Hold a 1.1 kg welding torch on a robot's bracket so that a replacement lands in the same place and at the same angle. Use the torch's axis and the bracket's top face as datum. The bracket's leg, 18 mm thick and 26 mm wide, is centred 41 mm from the axis; its top has two M5 threads 13 mm apart across the leg and a 4 mm pin between them, 3 mm high. The torch's shank is 30 mm in diameter and 37 mm long, starting 3 mm below that face where a thicker handle ends. Centred 19 mm from that start, it has a 4 mm keyway, 10 mm long and 3.5 mm deep, facing the bracket. A separate cap covers the far half, with four M4 screws at ±19 mm across and ±10 mm along from the keyway's middle. A knock may put 100 N on the nozzle, 239 mm above the face. The shop makes 50 a year.

Both interfaces need accurate faces in one piece, so this is a block milled from 6061-T6, 55.5 x 48 x 38 mm.

A slot 18.1 mm wide and 3 mm deep fits over the bracket's leg. It keeps the block square to the leg, while a 4.02 mm hole over the pin fixes it sideways. Two M5 screws hold it down, with heads sunk 10 mm. At 100 N the moment on the leg is 24 N·m; about the leg's edge, 9 mm away, that is 1.3 kN a screw, well below an M5's preload.

The seat is a half bore of 30 mm. The block's face stops 0.5 mm short of the torch's axis, so the cap grips the shank before the halves meet. A hole in the seat takes a pressed-in pin for the keyway, which sets the torch's angle; its height comes from the handle's end, which stops against the block.

The M4 threads are 11 mm deep and leave 2 mm of metal beside the bore; closer in they would break into it.

The part in build123d (millimetres):

```python
"""Torch clamp. The torch's axis stands at x = 104, y = 0, and the bracket's top face lies at z = 3; z points toward the nozzle."""

import math
from dataclasses import dataclass
from build123d import *

PITCH = {2: 0.4, 2.5: 0.45, 3: 0.5, 4: 0.7, 5: 0.8, 6: 1, 8: 1.25, 10: 1.5, 12: 1.75, 16: 2}
CLEARANCE = {2: 2.4, 2.5: 2.9, 3: 3.4, 4: 4.5, 5: 5.5, 6: 6.6, 8: 9, 10: 11}
DOWEL_FIT = 0.02
CORNERS = ((-1, -1), (1, -1), (1, 1), (-1, 1))
CLOCK_PIN = 4
CLOCK_PIN_L = 8
TOOL_PIN_OUT = 3
BRACKET_LEG = (54, 72)
TORCH_X = 104
BLOCK_BACK = 48
BLOCK_W = 48
BLOCK_L = 38
BLOCK_SLOT = 3
BLOCK_SLOT_PLAY = 0.1
BLOCK_GAP = 1
BLOCK_FOOT_SCREWS = 13
BLOCK_CAP_SCREWS = (38, 20)
TORCH_SHANK = 30
BLOCK_EDGE, BLOCK_CAP_EDGE = 1, 4


def ring_of(diameter, count, z=0, start=0, down=False):
    """Places on a bolt circle."""
    return [Pos(0, 0, z) * Rot(0, 0, start + k * 360 / count) * Pos(diameter / 2, 0, 0) * Rot(180 * down, 0, 0) for k in range(count)]


def facing(way, *points):
    return [Plane(p, z_dir=way).location for p in points]


def broken(points):
    """The corners of a section; (r, z, c) is chamfered by c."""
    out = []
    for before, p, after in zip(points[-1:] + points[:-1], points, points[1:] + points[:1]):
        if len(p) == 2:
            out.append(p)
        else:
            out += [tuple(p[i] + (q[i] - p[i]) * p[2] / math.dist(p[:2], q[:2]) for i in (0, 1)) for q in (before, after)]
    return out


def spun(points, mode=Mode.ADD):
    """Revolves a section (r, z) about z."""
    with BuildSketch(Plane.XZ) as section:
        Polygon(*broken(list(points)), align=None)
    return revolve(section.sketch, Axis.Z, mode=mode)


def revolved(points):
    with BuildPart() as part:
        spun(points)
    return part.part


def slab(size, x=0, y=0, z=0, mode=Mode.ADD):
    """A box that stands on z."""
    with Locations((x, y, z)):
        return Box(*size, align=(Align.CENTER, Align.CENTER, Align.MIN), mode=mode)


@dataclass
class Drilling:
    """Like holes. Each place lies on the face, with z pointing out of it; depth is that of the full diameter."""
    places: list
    d: float
    depth: float
    tap: float = 0
    tap_depth: float = 0
    pitch: float = 0
    sink: float = 0
    counterbore: tuple = ()
    ream: bool = False

    def section(h):
        r, mouth = (h.tap or h.d) / 2, [((h.tap or h.d) / 2, 1)]
        if h.sink:
            mouth = [(h.sink / 2 + 1, 1), (r, r - h.sink / 2)]
        if h.counterbore:
            mouth = [(h.counterbore[0] / 2, 1), (h.counterbore[0] / 2, -h.counterbore[1]), (r, -h.counterbore[1])]
        thread = [(r, -h.tap_depth), (h.d / 2, -h.tap_depth)] if h.tap else []
        return [(0, 1), *mouth, *thread, (h.d / 2, -h.depth), (0, -h.depth - 0.3 * h.d)]


def tapped(places, d, depth, through=False, pitch=0):
    p = pitch or PITCH[d]
    depth += 2.2 * p * through
    return Drilling(places, round(round((d - p) * 20) / 20, 2), depth + 2 * p, tap=d, tap_depth=depth, pitch=pitch)


def cleared(places, screw, depth, **mouth):
    return Drilling(places, CLEARANCE[screw], depth + 0.5, **mouth)


def reamed(places, d, depth):
    return Drilling(places, d, depth, ream=True)


def drill(holes):
    for pattern in holes:
        tool = revolved(pattern.section())
        with Locations(*pattern.places):
            add(tool, mode=Mode.SUBTRACT)


def pin_seats(places):
    """Where clocking pins are pressed in."""
    return reamed(places, CLOCK_PIN - DOWEL_FIT, CLOCK_PIN_L - TOOL_PIN_OUT + 0.5)


def foot_screws(z):
    return [Pos(sum(BRACKET_LEG) / 2, side * BLOCK_FOOT_SCREWS / 2, z) for side in (-1, 1)]


def foot_pin(z, down=False):
    return ring_of(sum(BRACKET_LEG), 1, z, down=down)


def block_cap_screws(x):
    return facing((1, 0, 0), *((x, i * BLOCK_CAP_SCREWS[0] / 2, (BLOCK_L + j * BLOCK_CAP_SCREWS[1]) / 2) for i, j in CORNERS))


def clamp_outline(x0, x1):
    """Either half of the torch clamp, seen along the torch."""
    with BuildSketch() as outline:
        with Locations(((x0 + x1) / 2, 0)):
            Rectangle(x1 - x0, BLOCK_W)
        end, edge = (0, BLOCK_EDGE) if x0 < TORCH_X else (-1, BLOCK_CAP_EDGE)
        chamfer(outline.vertices().group_by(Axis.X)[end], edge)
        with Locations((TORCH_X, 0)):
            Circle(TORCH_SHANK / 2, mode=Mode.SUBTRACT)
    return outline.sketch


TORCH_KEY = facing((1, 0, 0), (TORCH_X - TORCH_SHANK / 2, 0, BLOCK_L / 2))  # a pin in the seat, for the keyway in the torch's shank


def block_holes():
    return [cleared(foot_screws(BLOCK_L), 5, BLOCK_L - BLOCK_SLOT, counterbore=(9.5, 10)), tapped(block_cap_screws(TORCH_X - BLOCK_GAP / 2), 4, 11),
            reamed(foot_pin(BLOCK_SLOT, down=True), CLOCK_PIN + DOWEL_FIT, TOOL_PIN_OUT + 1), pin_seats(TORCH_KEY)]


with BuildPart() as block:
    extrude(clamp_outline(BLOCK_BACK, TORCH_X - BLOCK_GAP / 2), BLOCK_L)
    slab((BRACKET_LEG[1] - BRACKET_LEG[0] + BLOCK_SLOT_PLAY, BLOCK_W, BLOCK_SLOT), x=sum(BRACKET_LEG) / 2, mode=Mode.SUBTRACT)
    drill(block_holes())

result = block.part
```
